When a child tips a toy robot's cannon up, its tail fins come down at the back. This part is the stop on one side.

- It sits against the flat rear face of a deck beam, on two pegs 12 mm apart that stand out 2.3 mm and suit 3.0 mm holes. Datum: the outer peg.
- The fin's edge must be stopped 19.9 mm above the pegs, about 6 mm inboard of the datum.
- If the muzzle is forced up with 3 N, the fin presses down with about 6 N, and with 2 N toward the beam.
- The area above the pegs should offer 3.0 mm holes, 6 mm apart, for other kit pieces.
- No sharp corners: it is handled by children from six.
- 100,000 a year, for left and right.

The fin lands midway between the two pegs, so its 6 N splits into about 3 N on each and hardly tries to turn the part. A flat plate is enough. I make it 2.5 thick, which just covers the pegs' 2.3.

The foot is 6 high and 18 long and holds both peg holes. An upright 11 wide rises from it to 19.9, wide enough to catch the fin's edge with room for play on each side. Three more holes, at 5, 11 and 17 up its middle, take other pieces. Beside the lowest of them the section is 8 x 2.5, and the 2 N toward the beam, 15 above it, bends it with about 4 MPa.

All corners of the outline are rounded by 0.8. The plate is the same from both faces, so it turns over to serve left or right. It is injection moulded in ABS, parted at half its thickness, with every hole along the pull.

The model, in OpenSCAD:

```openscad
// Tail strut. Its origin is the outer of the two holes in its foot.

$fn = 96;

PITCH = 6;
STRIP_T = 2.5;
HOLE = 3;
STRUT_Y = 15.5;
STRUT_W = 11;
STRUT_H = 19.9;
STRUT_HOLES = [5, 11, 17];
CORNER_R = 0.8;

middle = STRUT_Y - 3 * PITCH;
inner = -middle + STRUT_W / 2;
outer = -middle - STRUT_W / 2;
foot = PITCH / 2;

// Rounds both the outer and the inner corners
module rounded(r) {
    offset(r = r) offset(r = -2 * r) offset(delta = r) children();
}

linear_extrude(STRIP_T, center = true)
    difference() {
        rounded(CORNER_R)
            polygon([
                [outer, -foot],
                [2 * PITCH + foot, -foot],
                [2 * PITCH + foot, foot],
                [inner, foot],
                [inner, STRUT_H],
                [outer, STRUT_H]
            ]);
        for (x = [0, 2 * PITCH])
            translate([x, 0]) circle(d = HOLE);
        for (y = STRUT_HOLES)
            translate([-middle, y]) circle(d = HOLE);
    }
```
